Lower half of the dry housing in a pool robot's flooded hull. It must stay tight under 0.5 bar from outside. Datum: middle plane, front axle (y rearward), pool floor.

- Chassis: floor at z 18.5 with 3.9 holes at (±70, 30), (±100, 108), each in a collar 12.1 across and 8 inside, up to z 21.5; screw bosses 6.4 across at (0, 52), (±76, 52), up to z 26; sides at x ±132; front wall at y 11 up to z 96; basket behind y 168.
- Cover: meets it at z 118 on a 3 mm cord. Holes 3.9 at x −90 to 90 every 30, y 5.5 and 156.5; at x ±124.5, y 10, 72, 112, 152, and y 41, there 9 higher.
- Two drives enter from outside at y 41, z 74: flange at x ±125, screws on a 42 mm square, 44 x 2 O-ring, 44 mm spigot; 39 mm motor cup whose 43.8 mm flange seats at x ±115.5 and must not turn.
- Battery 152 x 72 x 45 at y 107; clamp screws at (±84, 84 and 130), seats z 43.

20,000 a year.

Half a bar on a floor of about 224 x 130 mm is 1.5 kN. PC-ABS is tough enough for that and moulds flat. Walls and floor are 3 mm, and ten ribs under the floor, 7.5 mm deep, carry the load to the walls. The floor still bends, so each drive hangs on a 53 mm boss of the side wall alone.

That boss has a stepped bore: a recess for the O-ring, 44 mm for the spigot, and a step at x 115.5 for the cup's flange, with two keys, 4 mm wide, against turning.

The flange at the top is 4 mm thick. Its groove is 2.3 mm deep and squeezes the cord by 23%. The screws stand outside the cord, so their holes need no seal.

The tub parts at the seal's plane, and two slides form the drives' bosses. Over each drive a screw boss would hang in the slide's way, so there it stands on top of the flange. Low ribs inside keep the battery in place.

The model, in FreeCAD:

```python
"""Cabin tub. Each drive goes in from outside and hangs on its boss alone, clear of the floor that the water bends. An O-ring 44 x 2 seals it."""

import math
import FreeCAD as App
import Part
from FreeCAD import Vector

WALL = 2.5
DRAFT, LEAST_DRAFT = 1.0, 0.65
BOSS_D = 7.5
PILOT_D = 2.8
TRACK_PITCH = 11
BAND = 3
RIB_H = 2.5
FRONT_TEETH = 40
FRONT_R = FRONT_TEETH * TRACK_PITCH / math.tau  # pitch radius
FRONT_AXLE = (0, FRONT_R + BAND / 2 + RIB_H)
DRIVE_MODULE = 2
PINION_TEETH = 13
RING_TEETH = 54
MOTOR_AXIS = (DRIVE_MODULE * (RING_TEETH - PINION_TEETH) / 2, FRONT_AXLE[1])
FLOOR_Z = 16
CABIN, CABIN_R, CABIN_WALL = (113, 15, 147), 8, 3  # half width, front and back of its room
CABIN_Z = 30
SEAL_Z = 118
FLANGE = 16.5
CORD_OUT = 4
GROOVE = (4, 2.3)
SIDE_ROWS, RAISED = (-124.5, 124.5), 9  # the cover's screws along its sides, and how much higher those over the drives sit
CABIN_SCREWS = [(x, y) for x in range(-90, 91, 30) for y in (5.5, 156.5)] + [(x, y) for x in SIDE_ROWS for y in (10, 72, 112, 152)]
RAISED_SCREWS = [(x, MOTOR_AXIS[0]) for x in SIDE_ROWS]
CABIN_FEET = [(-70, 30), (70, 30), (-100, 108), (100, 108)]
BRACKET_D, BRACKET_FLANGE, BRACKET_KEY = 39, (115.5, 118.5), 4  # the motor's cup, the faces of its flange, and the keys that keep it from turning
HOUSING_X = 125
HOUSING_RING = 44
BOSS_OUT, HOUSING_SCREWS = 53, [(x, y) for x in (-21, 21) for y in (-21, 21)]  # the tub's boss for a drive, and the drive's screws about its axis
BATTERY = (152, 72, 45)
BATTERY_Y = 107
CLAMP_SEAT = 43
CLAMP_SCREWS = [(x, y) for x in (-84, 84) for y in (84, 130)]
FLOOR_RIBS = (9, 27, 45, 61, 86)


def lean(height, draft=DRAFT):
    """How far a drafted face moves in over that height."""
    return abs(height) * math.tan(math.radians(draft))


def both(*points):
    """The points, and their mirror images across the middle plane."""
    return [(way * x, y) for x, y in points for way in (1, -1)]


def inset(plan, by):
    """A rectangle (x0, x1, y0, y1) moved inward."""
    x0, x1, y0, y1 = plan
    return (x0 + by, x1 - by, y0 + by, y1 - by)


def outline(plan, z, radius=0):
    """A level wire round the rectangle, with rounded corners."""
    x0, x1, y0, y1 = plan
    corners = [Vector(x0, y0, z), Vector(x1, y0, z), Vector(x1, y1, z), Vector(x0, y1, z)]
    if not radius:
        return Part.makePolygon(corners + corners[:1])
    edges = []
    for k, corner in enumerate(corners):
        following = corners[(k + 1) % 4]
        before = (corners[k - 1] - corner).normalize() * radius
        after = (following - corner).normalize() * radius
        middle = corner + (before + after) * (1 - math.sqrt(0.5))
        edges.append(Part.Arc(corner + before, middle, corner + after).toShape())
        edges.append(Part.LineSegment(corner + after, following - after).toShape())
    return Part.Wire(edges)


def centred(width, depth):
    return (-width / 2, width / 2, -depth / 2, depth / 2)


def turned(*profile):
    """A profile of (radius, z) revolved about the z axis."""
    points = [Vector(r, 0, z) for r, z in profile]
    section = Part.Face(Part.makePolygon(points + points[:1]))
    return section.revolve(Vector(0, 0, 0), Vector(0, 0, 1), 360)


def pilot(mouth, floor, d=PILOT_D, lead=0.3):
    """The cored hole for a thread-forming screw, from its mouth to its floor, with a lead-in."""
    way = math.copysign(lead, floor - mouth)
    return turned((0, mouth), (d / 2 + lead, mouth), (d / 2, mouth + way),
                  (d / 2 - lean(floor - mouth, LEAST_DRAFT), floor), (0, floor))


def boss(root, tip, d=BOSS_D):
    """A screw boss from its root to its tip; d is its size at the tip."""
    return turned((0, root), (d / 2 + lean(tip - root, LEAST_DRAFT), root), (d / 2, tip), (0, tip))


def pad(plan, root, tip, radius=0, draft=DRAFT):
    """An outline raised from root to tip with draft: a rib, a wall or, subtracted, a pocket."""
    by = lean(tip - root, draft)
    ends = [outline(plan, root, radius), outline(inset(plan, by), tip, radius and max(radius - by, 0.3))]
    return Part.makeLoft(ends, True, True)


def copies(shape, points):
    """The shape at each of the points (x, y)."""
    return [shape.translated(Vector(x, y, 0)) for x, y in points]


def placed(shape, placement):
    return shape.transformed(placement.toMatrix())


def spin(angle, x=0, y=0):
    """A turn about the z axis, then a move to (x, y)."""
    return App.Placement(Vector(x, y, 0), App.Rotation(Vector(0, 0, 1), angle))


def side(way, x, axis):
    """The place of a piece whose z points out of the left (1) or right (-1) side, on an axis (y, z)."""
    turn = App.Rotation(Vector(0, 1, 0), Vector(0, 0, way), Vector(way, 0, 0), "ZXY")
    return App.Placement(Vector(way * x, *axis), turn)


def cabin_plan(grow):
    half, front, back = CABIN
    return (-half - grow, half + grow, front - grow, back + grow)


floor, (width, depth), (length, breadth, _) = CABIN_Z - CABIN_WALL, GROOVE, BATTERY
root, step, ring = CABIN[0] - 4 - HOUSING_X, BRACKET_FLANGE[0] - HOUSING_X, HOUSING_RING / 2
places = [side(way, HOUSING_X, MOTOR_AXIS) for way in (1, -1)]

# the outside, still solid
tub = pad(cabin_plan(CABIN_WALL), SEAL_Z, floor, CABIN_R + CABIN_WALL, LEAST_DRAFT)
outside = [
    pad(cabin_plan(FLANGE), SEAL_Z, SEAL_Z - 4, CABIN_R + 4),
    Part.makeLoft([outline(cabin_plan(FLANGE - lean(4)), SEAL_Z - 4, CABIN_R + 4 - lean(4)),
                   outline(cabin_plan(1), SEAL_Z - 4.6, CABIN_R)], True, True),
]
outside += copies(boss(SEAL_Z - 3, SEAL_Z - 12), CABIN_SCREWS)
outside += copies(boss(SEAL_Z - 1, SEAL_Z + RAISED), RAISED_SCREWS)  # over a drive the boss stands on top of the flange, out of the slide's way
outside += copies(pad((-1.15, 1.15, CABIN[1] - 1.5, CABIN[2] + 1.5), floor, FLOOR_Z + WALL + 1, draft=LEAST_DRAFT),
                  both(*((x, 0) for x in FLOOR_RIBS)))  # ribs against the water's pressure
outside += copies(boss(floor + 1, FLOOR_Z + WALL), CABIN_FEET)
for place in places:
    # the seams of these bosses are turned to where the bosses overlap
    outside.append(placed(boss(root, 0, BOSS_OUT), place * spin(45)))
    for x, y in HOUSING_SCREWS:
        outside.append(placed(boss(root, 0), place * spin(math.degrees(math.atan2(-y, -x)), x, y)))
tub = tub.multiFuse(outside).removeSplitter()

# the room, the groove for the cord and the seats of the drives
room = pad(cabin_plan(0), SEAL_Z, CABIN_Z, CABIN_R, LEAST_DRAFT)
outer, inner = (Part.Face(outline(cabin_plan(g), SEAL_Z, CABIN_R + g)).extrude(Vector(0, 0, -depth))
                for g in (CORD_OUT + width / 2, CORD_OUT - width / 2))
seat = turned((0, 0), (ring + 2.6, 0), (ring + 2.6, -1.55), (ring + 0.5, -1.55), (ring + 0.15, -2), (ring + 0.05, step),
              (BRACKET_D / 2 + 0.3, step), (BRACKET_D / 2 + 0.2, root), (0, root))
tub = tub.cut(room).cut(outer.cut(inner))
for place in places:
    tub = tub.cut(placed(seat, place))

inside = copies(boss(CABIN_Z - 1, CABIN_Z + 2.5), CABIN_FEET)
inside += copies(boss(CABIN_Z - 1, CLAMP_SEAT), CLAMP_SCREWS)
# ribs round the battery
for size, spot in (
    ((2, 30), (length / 2 + 1.3, BATTERY_Y)),
    ((30, 2), (45, BATTERY_Y - breadth / 2 - 1.3)),
    ((2, 4), (45, BATTERY_Y + breadth / 2 + 2.3)),
):
    inside += copies(pad(centred(*size), CABIN_Z - 1, CABIN_Z + 16), both(spot))
# keys for the motor's bracket
key = pad((BRACKET_D / 2 + 0.6, ring + 1, -BRACKET_KEY / 2, BRACKET_KEY / 2), step, step + 2.7, draft=3)
inside += [placed(key, place * spin(angle)) for place in places for angle in (90, 270)]
tub = tub.multiFuse(inside).removeSplitter()

pilots = copies(pilot(SEAL_Z, SEAL_Z - 11), CABIN_SCREWS)
pilots += copies(pilot(SEAL_Z + RAISED, SEAL_Z + RAISED - 11), RAISED_SCREWS)
pilots += copies(pilot(FLOOR_Z + WALL, CABIN_Z), CABIN_FEET)
pilots += copies(pilot(CLAMP_SEAT, CABIN_Z + 1), CLAMP_SCREWS)
pilots += [placed(hole, place) for place in places for hole in copies(pilot(0, -10.6), HOUSING_SCREWS)]

result = tub.cut(pilots)
Part.show(result)
```
